- Hangs a ducted thruster under a boat's plastic hull and takes the blow when it runs aground. One thruster sits on each side; both face forward.
- Datum: the hull's flat underside, above the thruster's axis; x aft, y outboard.
- Hull: M6 bolts at x ±88, y ±20, each hole to be sealed against the hull.
- Duct: two rails with M4 threads at x 0 and 24, y ±9. The rails' tops are 58 mm above the axis. The guard round the duct is 110 mm across.
- Below, a wear shoe fixes with two M4 screws at x ±20, y 0; its upper face is 130 mm below the hull.
- Air must not be drawn in from above or outboard.
- Loads: 185 N of thrust; 1 kN up through the shoe.
- Fresh water and gravel. 240 a year.

The shoe's blow has to pass round the duct, not through it. One plate folded to a C does this: a roof under the hull, a wall outboard and a sole below. Roof and wall also shield the intake from air.

It is laser-cut from 6.35 mm 5052, folded on a 10 mm radius and anodised. With 1 kN above the shoe's screws, the lever to the wall's middle is 63 mm. On 110 mm of width that makes about 85 MPa, against a yield near 190, so the sole gives and springs back. Its rise sets the thickness. In 4.76 mm plate, 1 kN would lift it by about 7 mm at the screws, 4.6 mm of that from the wall's bending. That would all but use up its 7.5 mm gap to the guard, and the blow could reach the duct. Stiffness grows with the cube of the thickness, so this sole rises 7 / (6.35 / 4.76)³ = 3 mm. Unloaded, it clears the guard by 130 - 2 x 6.35 - 58 - 55 = 4.3 mm. The duct hangs 1.6 mm lower than under the thinner plate, and the hull's designer is asked for M6 bolts 25 mm long instead of 20.

The roof is 198 mm long for the bolts; wall and sole taper toward the shoe. Round each bolt a seat 12.7 mm wide and 1.5 mm deep holds an O-ring against the hull.

The duct's screws are countersunk from above, flush under the hull. There are six holes where four are used, at x -24, 0 and 24, so the same piece turned about fits the other side.

CAD program (CadQuery, mm):

```python
"""Thruster bracket. Bent round the duct: its roof and outer wall keep air from the intake, and its sole springs above the skid's shoe. y points outboard."""

import cadquery as cq

TUNNEL_Z = 84
SOLE_DEEP = 46
PAD_HOLES = [(y, z) for y in (-9, 9) for z in (20, 44)]
BRACKET_T, BRACKET_R, BRACKET_AT = 6.35, 10, 20  # thickness, bend radius, and its middle along the thruster
BRACKET_LONG, SKID_LONG, SKID_TIP, BRACKET_Y = 198, 110, 70, (-31, 66)  # at the hull, at the skid's heel and tip; inboard edge and outer wall
BRACKET_BOLTS = [(x, y) for x in (-88, 88) for y in (-20, 20)]
BOLT_RING_SEAT = (12.7, 1.5)
SHOE_PITCH = 40

SIDES = (-1, 1)  # port, starboard
BRACKET_HIGH = TUNNEL_Z + SOLE_DEEP
BRACKET_HOLES = sorted({(s * (z - BRACKET_AT), y) for y, z in PAD_HOLES for s in SIDES})  # turned about, it fits the other side of the boat
BRACKET_BEND = BRACKET_R + BRACKET_T
BRACKET_WALL = [(BRACKET_LONG / 2, 0), (BRACKET_LONG / 2, -2 * BRACKET_BEND), (SKID_LONG / 2, 2 * BRACKET_BEND - BRACKET_HIGH), (SKID_LONG / 2, -BRACKET_HIGH)]  # half of it: x, z
BRACKET_SOLE = [(SKID_LONG / 2, BRACKET_Y[1] - 2 * BRACKET_BEND), (SKID_TIP / 2, BRACKET_Y[0])]  # and x, y
SOLE_R = 12
SHOE_SCREWS = [(s * SHOE_PITCH / 2, 0) for s in SIDES]


def both_ends(half):
    return half + [(-u, v) for u, v in half[::-1]]


def block(y0, y1, z0, z1, r):
    """A block as long as the bracket, its outboard edges rounded."""
    return (
        cq.Workplane("XY", origin=(0, (y0 + y1) / 2, (z0 + z1) / 2))
        .box(BRACKET_LONG, y1 - y0, z1 - z0)
        .edges("|X and >Y")
        .fillet(r)
    )


inboard, out = BRACKET_Y

# the bent sheet
bracket = block(inboard, out, -BRACKET_HIGH, 0, BRACKET_BEND).cut(
    block(inboard, out - BRACKET_T, BRACKET_T - BRACKET_HIGH, -BRACKET_T, BRACKET_R)
)

# the wall narrows from the hull to the skid
wall = cq.Workplane("XZ").polyline(both_ends(BRACKET_WALL)).close().extrude(out, both=True)
bracket = bracket.intersect(wall)

# the sole narrows to its tip
sole_plane = cq.Workplane("XY", origin=(0, 0, -BRACKET_HIGH))
sole = (
    sole_plane.polyline(both_ends(BRACKET_SOLE))
    .close()
    .extrude(BRACKET_T)
    .edges("|Z and <Y")
    .fillet(SOLE_R)
)
heel = BRACKET_SOLE[0][1]
waste = (
    sole_plane.center(0, (inboard - 1 + heel) / 2)
    .rect(2 * SKID_LONG, heel - inboard + 1)
    .extrude(BRACKET_T)
    .cut(sole)
)
bracket = bracket.cut(waste)

roof_top = cq.Workplane("XY")
sole_top = cq.Workplane("XY", origin=(0, 0, BRACKET_T - BRACKET_HIGH))
bracket = (
    bracket.copyWorkplane(roof_top)
    .pushPoints(BRACKET_BOLTS)
    .cboreHole(6.6, *BOLT_RING_SEAT, depth=BRACKET_T)
)
bracket = bracket.copyWorkplane(sole_top).pushPoints(SHOE_SCREWS).hole(4, BRACKET_T)  # M4
bracket = bracket.copyWorkplane(roof_top).pushPoints(BRACKET_HOLES).cskHole(4.5, 9, 90, depth=BRACKET_T)

result = bracket
```
